A vibrating parts feeder stands on a welded frame, 500 mm square outside, with a 30 mm square leg at each corner. Eight equal rails join the legs, four at the top and four at the bottom, flush with the legs' outside.

Stand and feeder weigh about 80 kg and shake at 60 to 70 Hz. The load reaches the floor through four screw feet. They stand under two opposite bottom rails. Each is screwed into a steel plate, 100 mm along the rail, 60 mm across and 10 mm thick, which is welded under the leg and lies against the rail's underside. Each foot's M16 stem comes up 12 mm into the rail, and must be free to go 12 mm further for levelling. The stems stand 50 mm from the stand's corner along the rail and 18 mm in from its outer face.

All joints are welded right round. At 20 stands a year we use 160 rails.

Between the legs there are 500 - 2 x 30 = 440 mm, so the rail is S235 tube, 30 x 30 x 2 mm, sawn square to that length. It matches the legs, and the welds run flush.

A foot carries about 200 N, some 35 mm from the leg's centre: 7 N m on a section of 1,960 mm³, under 4 MPa. Size is therefore set by stiffness and by the joint with the leg, not by strength.

Two 17.5 mm holes go through the lower wall only, 200 mm either side of the middle and 3 mm off the centre line, where the stems come up. The hollow inside gives them their travel. The six rails without feet keep the same holes. There they let the welding gas out of a tube that is closed at both ends, and one drawing serves all eight.

The part in build123d (millimetres):

```python
"""Near stand rail, along x, with its origin in the middle of the tube. The stand's outside lies toward -y, the floor toward -z."""

from math import cos, degrees, pi, radians, sin, tan
from types import SimpleNamespace as Sizes
from typing import NamedTuple
from build123d import *

UP = (0, 0, 1)
CUT = Mode.SUBTRACT
Metric = NamedTuple("Metric", [(n, float) for n in "pitch clear bore head high key".split()])
M = {3: Metric(0.5, 3.4, 6.5, 5.5, 3, 2.5), 4: Metric(0.7, 4.5, 8, 7, 4, 3), 5: Metric(0.8, 5.5, 9.5, 8.5, 5, 4),
     6: Metric(1, 6.6, 11, 10, 6, 5), 8: Metric(1.25, 9, 14, 13, 8, 6), 10: Metric(1.5, 11, 18, 16, 10, 8),
     12: Metric(1.75, 13.5, 20, 18, 12, 10), 16: Metric(2, 17.5, 26, 24, 16, 14)}
CAP = "ISO4762"
BUTTON = "ISO7380"


class Screws(NamedTuple):
    """Like screws: the way their heads face, and the points that the heads bear on."""
    d: int
    length: float
    way: tuple
    points: list
    kind: str = CAP
    name: str = ""

    def at(self, *places):
        """The same screws in each of these places, which all turn them the same way."""
        way = (Location((0, 0, 0), places[0].orientation) * Pos(self.way)).position
        return self._replace(way=tuple(way), points=[tuple((place * Pos(p)).position) for place in places for p in self.points])


def grid(xs, ys, zs):
    return [(x, y, z) for x in xs for y in ys for z in zs]


def both(size):
    return (-size, size)


def axis_at(point, way):
    return Plane(origin=point, z_dir=way).location


TUBE_R = 2
PITCH = 19.6
COVER_W = 14.6
COVER_H = 3.8
PLASTIC = Sizes(long=18.4, wide=11.6, thick=2.3, bore=4, peg=1.6)  # the plate, with its two pegs underneath
BUSHING_X = -61
RIVET_X = BUSHING_X - 10 * PITCH
BED_H = 24
FLOOR_H = 20
GROOVE_H = 17.5
STRIP_T = 5
TRACK_H = BED_H + STRIP_T
OVERLAY_T = 6  # plates that lie on the strips
OVERLAY_H = TRACK_H + OVERLAY_T
RAIL_START, RAIL_FLAT, RAIL_R1, RAIL_CLIMB, RAIL_RISE, RAIL_R2, RAIL_ENTRY = RIVET_X - 10, 43, 220, 46, 43, 150, 16
RAIL_W = round(PLASTIC.wide + 0.4)
RAIL_FLOOR = 8
RAIL_GROOVE = PLASTIC.peg + 0.4  # between the two runners


def on_runs(runs, s, lift):
    """How far out and up, and at what slope, a point lies that is s along these (length, radius) runs and lift above them."""
    out, up, slope = 0, 0, 0
    for length, r in runs:
        step = max(min(s, length), 0)
        if r:
            out, up, slope = out + r * (sin(slope + step / r) - sin(slope)), up + r * (cos(slope) - cos(slope + step / r)), slope + step / r
        else:
            out, up = out + step * cos(slope), up + step * sin(slope)
        s -= length
    return out - lift * sin(slope), up + lift * cos(slope), degrees(slope)


def rail_point(s, lift=0):
    """(x, z) at a distance s along the plate rail's underside, raised square to it by lift."""
    out, up, _ = on_runs(RAIL_RUNS, s, lift)
    return RAIL_START - out, OVERLAY_H + up


RAIL_RUNS = [(RAIL_FLAT, 0), (RAIL_R1 * radians(RAIL_CLIMB), RAIL_R1), (RAIL_RISE, 0), (RAIL_R2 * radians(RAIL_CLIMB - RAIL_ENTRY), -RAIL_R2)]
RAIL_MOUTH = rail_point(sum(length for length, _ in RAIL_RUNS), RAIL_FLOOR)[0]  # cut plumb, to meet the near bowl's outlet
DOCK_GAP = 1.5
STAND_TUBE = 30
STAND_WALL = 2
STAND_TOP_T = 8
STAND_Z = 102
FOOT_AT = (50, 18)
STEM_D = 16
BUFFER_H = 20
DECK_H = 62
DISC_H = 185
DISC_T = 20
LEAF = (105, 55, 2)
LEAF_LEAN = 40
LEAF_R = 90
LEAF_STACK = 7 * LEAF[2]  # four leaves with spacers of the same strip between them; a bank is trimmed by changing a leaf for a spacer
BOWL_H = 35
RIM_W = 25
BOWL_T = 2
BOWL_BASE_T = 3
SPIRAL_CLIMB = 3
OUTLET_ARC = (240, 305)
OUTLET_NOSE = 25
WIPER = Sizes(ends=(6, 40), pad=18, tip=4, slot=7)  # it is set in its slots with the parts running
RIM_H = BOWL_H - BOWL_T
NEAR = Sizes(stand=(-879, 172), side=500, leg=600, dock=RAIL_MOUTH - DOCK_GAP, heading=0, skew=7, turn=-6, riser=30, d=500, outlet=(240, 33), inset=21,
             bolt=(60, 32, 5, 30), track=RAIL_W, groove=RAIL_GROOVE, part_h=PLASTIC.thick, leaves=4)
FAR = Sizes(stand=(720, -231), side=400, leg=660, dock=587, heading=180, skew=0, turn=45, riser=0, d=450, outlet=(150, 25), inset=15,
            bolt=(32, 12, 5, 30), track=COVER_W + 0.4, groove=FLOOR_H - GROOVE_H, part_h=COVER_H, leaves=3)
for f in (NEAR, FAR):  # a bowl's pieces are drawn with the outlet toward +x
    f.top, f.bowl_h = STAND_Z + f.leg + STAND_TOP_T, DISC_H + DISC_T + f.riser
    f.wall, f.run_h = f.d / 2 - RIM_W, RIM_H - f.part_h - 0.5
    f.track_r = f.wall - f.track / 2
    f.cone_r = f.wall - f.track - 1
    f.lead = 2 * pi * f.track_r * tan(radians(SPIRAL_CLIMB))
    f.spiral_arc = 360 * (f.run_h - BOWL_BASE_T) / f.lead
    f.selector = Rot(0, 0, OUTLET_ARC[0] + 90) * Pos(0, -f.track_r, 0)  # x along the track, y toward the bowl's middle
    f.nose = Pos(f.outlet[0] - OUTLET_NOSE, f.inset - f.d / 2, 0) * Rot(0, 0, -f.skew)
    f.tip = (f.nose * Pos(OUTLET_NOSE, 0, 0)).position
    f.place = Pos(Vector(f.dock, 0, f.top + BUFFER_H) - f.tip.rotate(Axis.Z, f.heading + f.skew))
    f.drive, f.bowl = f.place * Rot(0, 0, f.turn), f.place * Pos(0, 0, f.bowl_h) * Rot(0, 0, f.heading + f.skew)
    f.cover_screws = Screws(3, 6, UP, grid((10, f.outlet[0] - OUTLET_NOSE), [4 - f.d / 2], [BOWL_H]), BUTTON)
    f.wiper_screws = Screws(3, 6, UP, grid((WIPER.ends[0] + 8, WIPER.ends[1] - 8), [-(f.track + WIPER.pad) / 2], [BOWL_H]), BUTTON)
LEAF_PLACE = Pos(LEAF_R, 0, (DECK_H + DISC_H) / 2) * Rot(LEAF_LEAN, 0, 0)  # x across the leaf, y through it, z along it
for f in (NEAR, FAR):
    layers = [LEAF[2] * (2 * k + 1 - f.leaves) for k in range(f.leaves)]
    f.stack = [LEAF_PLACE * Pos(0, y, 0) for y in layers]
    f.spacers = [LEAF_PLACE * Pos(0, y - LEAF[2], 0) for y in layers if y - LEAF[2] > -LEAF_STACK / 2]


def rounds(d, points, way, length, mode=Mode.ADD):
    """Cylinders from these points along a way."""
    with Locations(*[axis_at(point, way) for point in points]):
        Cylinder(d / 2, length, align=(Align.CENTER, Align.CENTER, Align.MIN), mode=mode)


def holes(d, points, way, depth, lead_in=0):
    rounds(d, points, way, depth, CUT)
    if lead_in:
        with Locations(*[axis_at(point, way) for point in points]):
            Cone(d / 2 + lead_in, d / 2, lead_in, align=(Align.CENTER, Align.CENTER, Align.MIN), mode=CUT)


def tube(wide, high, wall, ends, corner=TUBE_R):
    """Rectangular tube along x."""
    with BuildSketch(Plane.YZ.offset(ends[0])) as section:
        RectangleRounded(wide, high, corner)
        Rectangle(wide - 2 * wall, high - 2 * wall, mode=CUT)
    extrude(section.sketch, amount=ends[1] - ends[0])


f = NEAR

with BuildPart() as rail:
    tube(STAND_TUBE, STAND_TUBE, STAND_WALL, both(f.side / 2 - STAND_TUBE))
    stems = grid(both(f.side / 2 - FOOT_AT[0]), [FOOT_AT[1] - STAND_TUBE / 2], [-STAND_TUBE / 2])
    holes(M[STEM_D].clear, stems, UP, STAND_WALL)  # for the feet's stems, and for the weld's gas

result = rail.part
```
